- Job: carries a swivel castor under the end of a suspension lever on a self-driving robot.
- Datum: the castor's swivel axis, x across the robot, y along it.
- Below: castor plate 100 (x) × 85 (y), 4 mm thick, to be backed over its whole area. Holes for M8 at x ±40, y ±30. The castor must come off from below with hand tools.
- Above: a 20 mm mild steel lever stands on edge along y, centred on x = 0. This joint never has to come apart.
- Load: up to 1.3 kN upwards, acting 26 mm off the axis in any direction as the castor swivels.
- Dry indoor floors.
- 400 a year.

The castor has to be replaceable and the lever joint doesn't, so the pad is welded to the lever and threaded for the castor. S235 welds readily to the mild steel above it.

It is a laser-cut plate, 104 × 92 × 10 mm, which covers the castor's 100 × 85 with a small margin. The four M8 threads are drilled and tapped through in a jig. At 10 mm they hold eight turns, so no nuts are needed beside the lever.

Thickness is checked with the load 26 mm to one side. That side of the pad then carries 1.07 kN, taken at the bolt line 30 mm out from the lever's face, which is 32 N m. Over a section 92 wide and 10 thick that gives 21 MPa, far below the steel's 235. The corners are rounded 6 mm.

The part in CadQuery (millimetres):

```python
"""Castor pad."""

import cadquery as cq

PLATE_T = 10
CASTOR_BOLTS = (80, 60)
CASTOR_PAD = 92
CASTOR_PAD_WIDTH = 104


def make_castor_pad():
    return (
        cq.Workplane("XY")
        .rect(CASTOR_PAD_WIDTH, CASTOR_PAD)
        .extrude(PLATE_T)
        .edges("|Z")
        .fillet(6)
        .cut(
            cq.Workplane("XY")
            .rarray(CASTOR_BOLTS[0], CASTOR_BOLTS[1], 2, 2)
            .circle(8 / 2)
            .extrude(PLATE_T)
        )
    )


result = make_castor_pad()
```
